This part lifts a robot arm 80 mm above a vehicle's deck and places it exactly, also after the arm has been taken off.

Datum: the arm's axis on the deck, y rearward.
- Below: a 4.8 mm deck over a steel plate with M10 threads at x ±80, y ±80. Two fixed 8 mm pins at x ±82, y 0 stand 9.2 mm above the deck; their spacing may be slightly out.
- Above, at z 80: the arm's foot, 190 mm across, held by four M8 screws on a 170 mm circle at 45°, which reach 15 mm down. Two 8 mm pins at x 0, y ±85 are held by this part, 11 mm deep.
- The M10 screws can be driven with the arm in place.
- Cables need a passage of 70 mm.
- Tilting moment: 430 N m in any direction.
- Footprint: at most 210 mm square.
- 120 a year.

Both faces must be flat and parallel and both pin patterns true to each other, so I mill the part from a block of 6061-T6 aluminium, 200 × 200 × 80 mm.

The M10 screws sit in the corners, 113 mm from the axis. Their 18 mm counterbores start at 104 mm, outside the foot's 95 mm radius, so a key reaches them with the arm standing. At 11 mm deep they sink the heads. Tilted diagonally, the most loaded one takes 430 / 0.226 = 1.9 kN.

The M8 threads are 20 mm deep for 15 mm of screw, and the most loaded one sees 430 / 0.17 = 2.5 kN.

Below, one pin enters a reamed 8.03 mm hole and places the part. The other enters a slot 8.05 × 11 mm along the line of the pins and only stops rotation, so an error in their spacing can't jam it. The upper pins are pressed into reamed holes.

A 130 mm bore passes the cables and removes 2.9 kg, yet leaves 16 mm beside the M8 holes.

CAD program (FreeCAD, mm):

```python
"""Pedestal."""

import math
import FreeCAD as App
import Part
from FreeCAD import Vector

PITCH = {3: 0.5, 4: 0.7, 5: 0.8, 6: 1, 8: 1.25, 10: 1.5, 12: 1.75}
CLEAR = {3: 3.4, 4: 4.5, 5: 5.5, 6: 6.6, 8: 9, 10: 11, 12: 13.5}
PEDESTAL = 200
PEDESTAL_H = 80
PEDESTAL_BORE = 130
PEDESTAL_BOLTS = (160, 160)
PEDESTAL_SINK = (18, 11)
PEDESTAL_PINS = [(-82, 0), (82, 0)]
PIN_SLOT, PIN_DEPTH = (11, 8.05), 12  # pedestal and foot: one pin places each; the other only clocks it, in a slot along their line
FOOT_PCD = 170
FOOT_PIN = 8
UP, DOWN = Vector(0, 0, 1), Vector(0, 0, -1)


def spots(points, z):
    return [Vector(x, y, z) for x, y in points]


def grid(sizes, x=0, y=0):
    return [(x + i * sizes[0] / 2, y + k * sizes[1] / 2) for i in (-1, 1) for k in (-1, 1)]


def polar(r, angle):
    return r * math.cos(math.radians(angle)), r * math.sin(math.radians(angle))


def ring(count, d):
    return [polar(d / 2, 180 / count + 360 * k / count) for k in range(count)]


def rod(d, z, x=0, y=0):
    return Part.makeCylinder(d / 2, z[1] - z[0], Vector(x, y, z[0]))


def bores(places, d, depth, kind, out=UP):
    """Blind tapped or reamed holes, on a face that looks toward out; each ends in the drill's point."""
    core = d - PITCH[d] if kind == "tap" else d
    floor = depth + (3 * PITCH[d] if kind == "tap" else 0)
    down = out * -1
    tools = []
    for place in places:
        tools.append(Part.makeCylinder(d / 2, depth + 0.5, place + out * 0.5, down))
        if floor > depth:
            tools.append(Part.makeCylinder(core / 2, floor - depth, place + down * depth, down))
        tools.append(Part.makeCone(core / 2, 0, 0.3 * core, place + down * floor, down))
    return tools


def slot(length, width, depth, x, y):
    r, half = width / 2, (length - width) / 2
    a, b = Vector(x - half, y - r, 0), Vector(x + half, y - r, 0)
    c, d = Vector(x + half, y + r, 0), Vector(x - half, y + r, 0)
    edges = [
        Part.LineSegment(a, b).toShape(),
        Part.Arc(b, Vector(x + half + r, y, 0), c).toShape(),
        Part.LineSegment(c, d).toShape(),
        Part.Arc(d, Vector(x - half - r, y, 0), a).toShape(),
    ]
    return Part.Face(Part.Wire(edges)).extrude(Vector(0, 0, depth))


part = Part.makeBox(PEDESTAL, PEDESTAL, PEDESTAL_H, Vector(-PEDESTAL / 2, -PEDESTAL / 2, 0))
part = part.makeFillet(12, [e for e in part.Edges if abs(e.BoundBox.ZLength - PEDESTAL_H) < 0.01])
part = part.cut(rod(PEDESTAL_BORE, (-1, PEDESTAL_H + 1)))

d, depth = PEDESTAL_SINK
for x, y in grid(PEDESTAL_BOLTS):
    part = part.cut(rod(d, (PEDESTAL_H - depth, PEDESTAL_H + 1), x, y))
    part = part.cut(rod(CLEAR[10], (-1, PEDESTAL_H), x, y))

part = part.cut(bores(spots(ring(4, FOOT_PCD), PEDESTAL_H), 8, 20, "tap"))
part = part.cut(bores(spots(ring(2, FOOT_PCD), PEDESTAL_H), FOOT_PIN, 12, "ream"))
part = part.cut(bores(spots(PEDESTAL_PINS[:1], 0), FOOT_PIN + 0.03, PIN_DEPTH, "ream", DOWN))
part = part.cut(slot(*PIN_SLOT, PIN_DEPTH, *PEDESTAL_PINS[1]))

result = part.removeSplitter()
Part.show(result)
```
